We need a piece to go between each leg of a machine bed and the concrete floor. The leg ends in a foot plate about 212 mm square. With the leg's axis as datum, two M24 jack screws with flat tips bear down at (55, -55) and (-55, 55). Floor anchors for 18 mm holes pass at (55, 55) and (-55, -55). The foot plate's underside stands 10 mm above the floor and must stay free for adjustment. The worst leg brings 20 kN, shared by its two screws. The concrete is good for 25 N/mm². Coolant may reach it. Number needed: 240 a year.

The screws must not dig into the concrete, and both anchors must pass. A flat plate does this, laser-cut from S235 and blackened.

It is 6 mm thick, which leaves 4 mm under the foot plate. Each screw tip is about 18 mm across. Spread at 45 degrees through 6 mm, its 10 kN reaches the floor over a 30 mm circle: 10,000 / 707 = 14 N/mm², against the 25 that the concrete bears.

The plate is 190 mm square, so it stays inside the foot plate's edge and nobody trips on it. One piece under both screws also keeps them from wandering separately, because the anchors hold it. The two 18 mm holes lie on one diagonal and the screws bear on solid plate on the other. The corners have a 10 mm radius.

The model, in OpenSCAD:

```openscad
// Levelling pad.

$fn = 96;

LEG = 200;
PAD_T = 6;
JACK_OFFSET = 55;
SIDES = [-1, 1];
eps = 0.01;

// A rectangle about the origin, its corners rounded by r.
module rounded_rect(w, h, r) {
    offset(r = r)
        square([w - 2 * r, h - 2 * r], center = true);
}

difference() {
    linear_extrude(height = PAD_T)
        rounded_rect(LEG - 10, LEG - 10, 10);

    for (s = SIDES)
        translate([s * JACK_OFFSET, s * JACK_OFFSET, -eps])
            cylinder(d = 18, h = PAD_T + 2 * eps);
}
```
